Motors leave us with a ground shaft and a fitted key, and both must arrive without a mark. We need a cap that a worker pushes on by hand and the customer pulls off without tools.

Zero is the shaft's tip, positive towards the motor. The shaft is 22 h6 and runs 50 mm to a 25 mm shoulder. The motor's front face is at 52 mm. The key is 6 mm wide and runs from 2.5 to 42.5 mm; its top is 13.5 mm from the axis. The cap must stay on through handling in the carton, and carries no other load. 12,000 a year, as cheap as possible.

The cap has to grip ground steel without scratching it, and give a little as it goes on. Soft LDPE does both, and injection moulding makes it in one shot.

It is a closed sleeve 51 mm long, 26 mm across at the closed end, with a 1.5 mm wall. Its mouth ends 48 mm from the tip: past the key, and 2 mm short of the shoulder. A ridge along one side makes room for the key, with about 1 mm over its top.

A full-length tight bore would be hard to pull off. Instead, three ribs near the closed end overlap the shaft by up to 0.35 mm and do the gripping. Three small stops meet the tip and hold it 1.5 mm off the end wall. Half a degree of draft lets the moulding leave its core.

The model, in build123d:

```python
"""Shipping cap. Z points towards the motor, and the shaft's tip, the brief's zero, lies at Z = -57."""

import math
from build123d import *

DRAFT = 1
CORE_DRAFT = 2
SHAFT_D = 21.99
SHAFT_TIP = -57
CAP_D, CAP_L, CAP_WALL, RIDGE_W, RIDGE_H = 26, 51, 1.5, 9.6, 16


def lean(height, angle=DRAFT):
    """What a wall loses to its draft over a height."""
    return height * math.tan(math.radians(angle))


def drafted(sketch, height, angle=DRAFT):
    """A sketch drawn out along Z, its sides leaning in."""
    with BuildPart() as prisms:
        for face in sketch.faces():
            with BuildPart() as prism:
                extrude(face, amount=height, dir=(0, 0, 1))
                draft(prism.faces().filter_by(Plane.XY, reverse=True), Plane(face.center(), z_dir=(0, 0, height)), angle)
    return prisms.part


CAP_STOP, CAP_RIB, CAP_GRIP = 1.5, 0.9, 0.35
CAP_END = SHAFT_TIP - CAP_STOP - CAP_WALL


def cap_outline(inset, z):
    """The sleeve with its ridge over the key, at the open end."""
    grow = lean(CAP_L, DRAFT / 2) - inset
    with BuildSketch(Plane.XY.offset(z)) as outline:
        Circle(CAP_D / 2 + grow)
        RectangleRounded(RIDGE_W + 2 * grow, RIDGE_H + grow, 2.5 - inset, align=(Align.CENTER, Align.MIN))
        fillet(outline.vertices().group_by(Axis.Y)[0], 0.3)
    return outline.sketch


mouth = CAP_END + CAP_L
with BuildPart() as cap:
    add(drafted(cap_outline(0, mouth), -CAP_L, DRAFT / 2))
    fillet(cap.edges().group_by(Axis.Z)[0], 1)
    add(drafted(cap_outline(CAP_WALL, mouth), CAP_WALL - CAP_L, DRAFT / 2), mode=Mode.SUBTRACT)
    # three ribs grip the shaft, and three stops meet its tip
    with BuildSketch(Plane.XY.offset(SHAFT_TIP - CAP_STOP)):
        with PolarLocations(SHAFT_D / 2 + CAP_RIB - CAP_GRIP, 3, start_angle=30):
            Circle(CAP_RIB)
    extrude(amount=CAP_L / 3, taper=DRAFT / 2)
    with BuildSketch(Plane.XY.offset(SHAFT_TIP - CAP_STOP)):
        with PolarLocations(SHAFT_D / 2 - 1.2, 3, start_angle=30):
            Rectangle(4, 1)
    extrude(amount=CAP_STOP, taper=CORE_DRAFT)

result = cap.part
```
